The left side of a cradle's cage, looking forward, needs at least 17 litres of buoyancy; five such pieces are made a year. X runs from the cage's front end, other sizes from its axis. Saddles at X 215, 586 and 785 have flat sides 139 mm out, and lips at 109.5 mm height that reach 165 mm out and take the lift, about 190 N. Straps hold the float: two 36 mm wide over the top at X 152 and 756, two 24 mm wide below at X 268 and 639. They meet on a bar 640 mm long and 5 mm thick, at 72 to 112 mm height, its inner face 266 mm out. Thrusters in 92 mm ducts stand at X −21 and 846, 185 mm out and 101 mm below the axis. They blow toward the cage's middle and 35° outward. Nothing may pass 325 mm out. It floats in waves and sun.

The float is a half-round of 130 mm radius and 829 mm length, flat against the saddles and 287 mm out at its widest. A step at 109 mm height goes under the saddles' lips with 0.5 mm of play, so lift goes into metal and the straps only hold the float in.

Straps and bar lie in grooves. At the widest point the strap grooves are 287 − 271 = 16 mm deep, so the metal sits below the surface and cannot slide along. Their roots are rounded to 8 mm and their lips to 4 mm, which spares the paint.

Below 28 mm height both ends are cut back at a slant, by up to 134 mm in front and 84 mm aft, so that the thrusters' wash gets away. After all the cuts about 19 litres remain.

Closed-cell foam routed from block needs no mould. The cutter opens cells some tenths of a millimetre wide, which 100 µm of paint cannot bridge, so the surface is filled and sanded before it is painted. This piece fits the left side only; the right side takes its mirror image.

CAD program (build123d, mm):

```python
"""Near float."""

from functools import cache
from math import atan2, degrees, radians, sqrt, tan
from build123d import *

SIDES = (-1, 1)
CAGE_L = 825
PAD_BOLT_X = 186
SADDLE_HALF = 139
TUBE_H = 50
TUBE_Z = 143
DECK_Z = TUBE_Z + TUBE_H
FLOAT_X, FLOAT_CENTRE, FLOAT_R, FLOAT_RIM = (4, 833), (157, 77), 130, 6
FLOAT_NOTCH = (198, 109)
FLOAT_SLOPES = [((FLOAT_X[0], 180), 7), ((FLOAT_X[1], 188), -10)]  # where the top meets each end, and its rise in degrees
JET_Z, JET_Y, JET_ANGLES = 28, 273, (45, 32)  # the lower ends are cut back for the thrusters' wash
BAR_Y, BAR_T, BAR_Z = 266, 5, (72, 112)
BAR_GROOVE_PLAY, BAR_GROOVE_CORNER = 3, 6.5
GROOVE_FILLET, GROOVE_LIP, LIP_SPAN, LIP_ARCS = 8, 4, (10, 70), {1: (7, 83), -1: (7, -90)}
WIDE_X = (152, 756)
WIDE_W = 36
WIDE_T = 3
WIDE_DECK_Y = 39
NARROW_X = (268, CAGE_L - PAD_BOLT_X)
NARROW_W = 24
STRAP_Y, STRAP_KNEE, STRAP_LEAN = BAR_Y + BAR_T, 115, 22
NARROW_R = STRAP_Y - FLOAT_CENTRE[0]
NARROW_Z = BAR_Z[0] - NARROW_R
UP, DOWN = (Align.CENTER, Align.CENTER, Align.MIN), (Align.CENTER, Align.CENTER, Align.MAX)


def folds(corners, radii, t):
    """Each bend of a strip whose metal lies left of the corners: its ends, the headings there, its angle and its inside radius."""
    bends = []
    for a, b, c, r in zip(*(map(Vector, corners[k:]) for k in range(3)), radii):
        u, v = (b - a).normalized(), (c - b).normalized()
        angle = degrees(atan2(u.cross(v).Z, u.dot(v)))
        setback = (r + t * (angle > 0)) * tan(radians(abs(angle) / 2))
        bends.append((b - u * setback, u, b + v * setback, v, angle, r))
    return bends


def strip(corners, radii, t):
    """The section of a bent strip, on the YZ plane."""
    bends = folds(corners, radii, t)
    left = lambda way, by: Vector(-way.Y, way.X) * by
    first, last = Vector(corners[0]), Vector(corners[-1])
    with BuildSketch(Plane.YZ) as section:
        with BuildLine():
            for by in (0, t):
                at = first + left(bends[0][1], by)
                for start, u, end, v, *_ in bends:
                    Line(at, start + left(u, by))
                    at = TangentArc(start + left(u, by), end + left(v, by), tangent=u) @ 1
                Line(at, last + left(bends[-1][3], by))
            Line(first, first + left(bends[0][1], t))
            Line(last, last + left(bends[-1][3], t))
        make_face()
    return section.sketch


WIDE_BENDS = ([(STRAP_Y, BAR_Z[0]), (STRAP_Y, STRAP_KNEE), (STRAP_Y - (DECK_Z - STRAP_KNEE) * tan(radians(STRAP_LEAN)), DECK_Z), (WIDE_DECK_Y - 9, DECK_Z)][::-1], (105, 25), WIDE_T)
BAR_X = (WIDE_X[0] - WIDE_W / 2, WIDE_X[1] + WIDE_W / 2)
BAR_GROOVE_X = (BAR_X[0] - GROOVE_FILLET - GROOVE_LIP - BAR_GROOVE_CORNER, BAR_X[1] + GROOVE_FILLET + GROOVE_LIP + BAR_GROOVE_CORNER)
BAR_GROOVE_Z = (BAR_Z[0] - BAR_GROOVE_PLAY, BAR_Z[1] + BAR_GROOVE_PLAY)
GROOVES = [(x, WIDE_W, 1) for x in WIDE_X] + [(x, NARROW_W, -1) for x in NARROW_X]  # middle, strap's width, upward or downward


def groove_floor(way):
    """Corners and radii of the line on which a strap bears, from the bar round to the cage."""
    if way > 0:
        return [(STRAP_Y, sum(BAR_Z) / 2), *WIDE_BENDS[0][2:0:-1], (SADDLE_HALF - 10, DECK_Z)], WIDE_BENDS[1][::-1]
    return [(STRAP_Y, sum(BAR_Z) / 2), (STRAP_Y, NARROW_Z), (SADDLE_HALF - 10, NARROW_Z)], (NARROW_R,)


def groove(width, way):
    corners, radii = groove_floor(way)
    with BuildPart(mode=Mode.PRIVATE) as cut:
        extrude(strip(corners[::-way], radii[::-way], 40), width / 2 + GROOVE_FILLET, both=True)
        on_floor = lambda e: max(sqrt((p.Y - FLOAT_CENTRE[0]) ** 2 + (p.Z - FLOAT_CENTRE[1]) ** 2) for p in (e @ 0, e @ 1)) < FLOAT_R
        fillet([e for e in cut.edges() if on_floor(e) and abs((e % 0).X) < 0.5], GROOVE_FILLET)
    return cut.part


def lips(width, way):
    """What the rounding of a groove's two lips takes away."""
    half, rim = width / 2 + GROOVE_FILLET, FLOAT_R - GROOVE_LIP
    with BuildPart(mode=Mode.PRIVATE) as cut:
        with BuildSketch(Plane(Pos(0, *FLOAT_CENTRE) * Rot(LIP_ARCS[way][0], 0, 0))):
            with BuildLine():
                for side in SIDES:
                    lip = CenterArc((side * (half + GROOVE_LIP), rim), GROOVE_LIP, 90 + side * LIP_SPAN[0], side * (LIP_SPAN[1] - LIP_SPAN[0]))
                    foot = JernArc(lip @ 1, lip % 1, GROOVE_FILLET, -side * LIP_SPAN[1] / 2) @ 1
                    Line(foot, (0, foot.Y))
                    Polyline(lip @ 0, lip @ 0 - (lip % 0) * 6, (0, FLOAT_R + 2))
            make_face()
        revolve(axis=Axis((0, *FLOAT_CENTRE), (way, 0, 0)), revolution_arc=abs(LIP_ARCS[way][1] - LIP_ARCS[way][0]))
        if way < 0:  # on over the flat underside
            extrude(cut.faces().sort_by(Axis.Y)[0], FLOAT_CENTRE[0] - SADDLE_HALF)
    return cut.part


def bar_groove():
    with BuildSketch(Plane.XZ.offset(-BAR_Y)) as outline:
        with Locations((sum(BAR_GROOVE_X) / 2, sum(BAR_GROOVE_Z) / 2)):
            RectangleRounded(BAR_GROOVE_X[1] - BAR_GROOVE_X[0], BAR_GROOVE_Z[1] - BAR_GROOVE_Z[0], BAR_GROOVE_CORNER)
    return outline.sketch


@cache
def make_far_float():
    y, z = FLOAT_CENTRE
    with BuildPart() as body:
        with BuildSketch(Plane.YZ.offset(FLOAT_X[0])):
            with BuildLine():
                belly = CenterArc(FLOAT_CENTRE, FLOAT_R, -90, 90 + degrees(atan2(sqrt(FLOAT_R ** 2 - (FLOAT_NOTCH[0] - y) ** 2), FLOAT_NOTCH[0] - y)))
                Polyline(belly @ 1, FLOAT_NOTCH, (SADDLE_HALF, FLOAT_NOTCH[1]), (SADDLE_HALF, z - FLOAT_R), belly @ 0)
            make_face()
        extrude(amount=FLOAT_X[1] - FLOAT_X[0], dir=(1, 0, 0))
        fillet(body.edges().filter_by(GeomType.CIRCLE), FLOAT_RIM)
        for x, width, way in GROOVES:
            with Locations((x, 0, 0)):
                add(groove(width, way), mode=Mode.SUBTRACT)
                add(lips(width, way), mode=Mode.SUBTRACT)
        extrude(bar_groove(), 30, dir=(0, 1, 0), mode=Mode.SUBTRACT)
        for ((x, top), rise), angle, way in zip(FLOAT_SLOPES, JET_ANGLES, (1, -1)):
            with Locations(Pos(x, y, top) * Rot(0, -rise, 0)):
                Box(500, 300, 60, align=UP, mode=Mode.SUBTRACT)
            with Locations(Pos(x, JET_Y, JET_Z) * Rot(0, 0, way * angle) * Pos(-way * 100, 0, 0)):
                Box(200, 500, 100, align=DOWN, mode=Mode.SUBTRACT)
    return body.part


with BuildPart() as body:
    add(mirror(make_far_float(), Plane.XZ, mode=Mode.PRIVATE))

result = body.part
```
